- Closes the rear of a 28-pocket pill wheel and holds the wheel on its axle. The carer must see the doses and take the cover off for washing.
- Datum: wheel axis; z 0 at the pockets' open rear, rearward positive.
- The wheel has 29 equal sectors: 28 pockets, and a blank at 90°.
- Pockets reach from radius 51 to 77.5; the fixed case round them has radius 78.1.
- Axle: 8 mm, through the centre, with a groove 6.8 mm in diameter from z -15 to -12.5.
- Wheel's toes: three, at 90°, 200° and 320°, each 30° long. Legs at radius 13.3 to 14.9, toes out to 17.3, undersides at z 2.15.
- A springy tab on the wheel at 90° rises to z 1.9. It is 8.6 wide at radius 52 and 12 at 74.8, and can be pushed in 2 mm.
- Hand grip, 45 mm across, inner radius 20.5, on the rear.
- The axis falls 10° rearward; the full store weighs 0.3 kg, and a spring pushes it rearward with 1.5 N. A hand must pull it off.
- Food contact; 20,000 a year.

The doses must be visible, so I choose clear food-grade copolyester, moulded as a 2 mm disc of radius 77.6. It covers the pockets and clears the case by 0.5 mm.

Three slots pass the wheel's toes. Turned 35°, the disc lies under them with 0.15 mm of play. The tab stands in a window with 0.3 mm round it and blocks that turn until it is pushed in, so the cover can't work loose by itself.

Three fingers, about 15 mm long and 1.4 mm thick at the root, reach along the axle. Their barbs stand 0.5 mm into its groove. The store is pushed rearward with only 0.3 x 9.81 x sin 10° + 1.5 = 2.0 N. The barbs have 45° faces, so a hand pull frees them at an estimated 7 N, still to be tested.

A low ring wall centres the grip for bonding. Twenty-nine small studs mark the sectors. A pin of the mould reaches down to the barbs, so no slide is needed.

The part in build123d (millimetres):

```python
"""Wheel cover. Three fingers hold the whole wheel on the axle; a pull of about 7 N at the grip frees it. With the red tab pushed in, the cover turns off its bayonet, and lifts by the grip.
The brief's z 0, the pockets' open rear, is z 90.5 here."""

import math
from build123d import *

DRAFT = 0.6
SLOPE = math.tan(math.radians(DRAFT))
PLAY = 0.3
SECTORS = 29  # 28 pockets and a blank
PITCH = 360 / SECTORS
POCKET_BACK = 90.5
COVER_BACK = 92.5
COVER_R = 77.6
BAYONETS = (90, 200, 320)
BAYONET_R = (13.3, 14.9, 17.3)
BAYONET_ARC = 30
BAYONET_TURN = 35
GRIP_R = 22.5
STUD_R = 32
STUD = (4.4, 2.2)
TAB = [(34.8, 8.6), (52, 8.6), (74.8, 12)]  # radius and width
TAB_WINDOW = 54
AXLE_D = 8
SNAP_GROOVE, SNAP_BARB = (6.8, 75.5, 78), 0.5  # diameter and ends of the groove that the cover's fingers catch in
LOW = (Align.CENTER, Align.CENTER, Align.MIN)
CUT = Mode.SUBTRACT


def polar(r, angle):
    return Vector(r * math.cos(math.radians(angle)), r * math.sin(math.radians(angle)))


def at(places, z):
    return Locations(*[(*tuple(p)[:2], z) for p in places])


def rod(places, d, z0, z1, mode=Mode.ADD):
    with at(places, min(z0, z1)):
        Cylinder(d / 2, abs(z1 - z0), align=LOW, mode=mode)


def hole(places, d, z0, z1):
    rod(places, d, z0, z1, CUT)


def flat(points):
    return [Vector(*tuple(p)[:2]) for p in points]


def patch(points, plane=Plane.XY):
    return plane * Face(Wire.make_polygon(flat(points)))


def oblong(x, y):
    return [(x[0], y[0]), (x[1], y[0]), (x[1], y[1]), (x[0], y[1])]


def grown(points, by):
    """A polygon with each side moved outward."""
    p = flat(points)
    turn = math.copysign(1, sum(a.cross(b).Z for a, b in zip(p, p[1:] + p[:1])))
    out = [(b - a).normalized().cross(Vector(0, 0, turn)) for a, b in zip(p, p[1:] + p[:1])]
    return [q + (m + n) * (by / (1 + m.dot(n))) for q, m, n in zip(p, out[-1:] + out, out)]


def turned(points, mode=Mode.ADD, rounds=(), place=Location(), arc=360):
    """A polygon of (r, z) revolved about z; rounds: (r, z, radius) of the corners that are rounded."""
    with BuildSketch() as profile:
        add(patch(points))
        for r, z, radius in rounds:
            fillet(profile.vertices().sort_by_distance((r, z, 0))[0], radius)
    revolve((place * Plane.XZ.location * profile.sketch).faces(), Axis(Plane(place).origin, Plane(place).z_dir), arc, mode=mode)


def collar(r0, r1, root, tip, place=Location(), arc=360):
    """A drafted ring wall."""
    more = abs(tip - root) * SLOPE
    turned([(r0 - more, root), (r1 + more, root), (r1, tip), (r0, tip)], place=place, arc=arc)


def sector(points, middle, arc, mode=Mode.ADD):
    """A polygon of (r, z) revolved through an arc that has its middle at that angle."""
    turned(points, mode, place=Rot(0, 0, middle - arc / 2), arc=arc)


def tab_outline(rows=TAB):
    return [(side * w / 2, r) for side in (1, -1) for r, w in rows[::side]]


(inner, leg, toe), (_, (_, narrow), outer) = BAYONET_R, TAB
r, catch, studs = AXLE_D / 2, SNAP_GROOVE[2], [polar(STUD_R, 90 + k * PITCH) for k in range(SECTORS)]
with BuildPart() as cover:
    turned([(r + PLAY, POCKET_BACK), (COVER_R - 0.4, POCKET_BACK), (COVER_R, POCKET_BACK + 0.4), (COVER_R, COVER_BACK), (r + PLAY, COVER_BACK)])
    collar(GRIP_R - 3.4, GRIP_R - 2.15, COVER_BACK, COVER_BACK + 2.5)  # the grip is bonded round it
    for angle in (0, 120, 240):
        turned([(r + PLAY, POCKET_BACK), (r + 0.15, catch + 0.15), (r - SNAP_BARB, catch - SNAP_BARB), (r - SNAP_BARB, catch - 1), (r + PLAY, catch - 2.7), (r + 1.4, catch - 2.7), (r + 1.7, POCKET_BACK)],
               place=Rot(0, 0, angle), arc=60)
    rod(studs, STUD[0], COVER_BACK, COVER_BACK + 0.6)
    hole(studs, STUD[1], COVER_BACK, COVER_BACK + 0.6)
    for angle in BAYONETS:
        sector(oblong((inner - 0.25, leg + PLAY), (POCKET_BACK, COVER_BACK)), angle + BAYONET_TURN / 2, BAYONET_ARC + BAYONET_TURN + 3, CUT)
        sector(oblong((inner - 0.25, toe + PLAY), (POCKET_BACK, COVER_BACK)), angle + BAYONET_TURN, BAYONET_ARC + 3, CUT)
    with BuildSketch(Plane.XY.offset(POCKET_BACK)) as window:
        add(patch(grown(tab_outline([(TAB_WINDOW, narrow + PLAY), outer]), PLAY)))
        fillet(window.vertices(), 0.8)
    extrude(amount=COVER_BACK - POCKET_BACK, mode=CUT)

result = cover.part
```
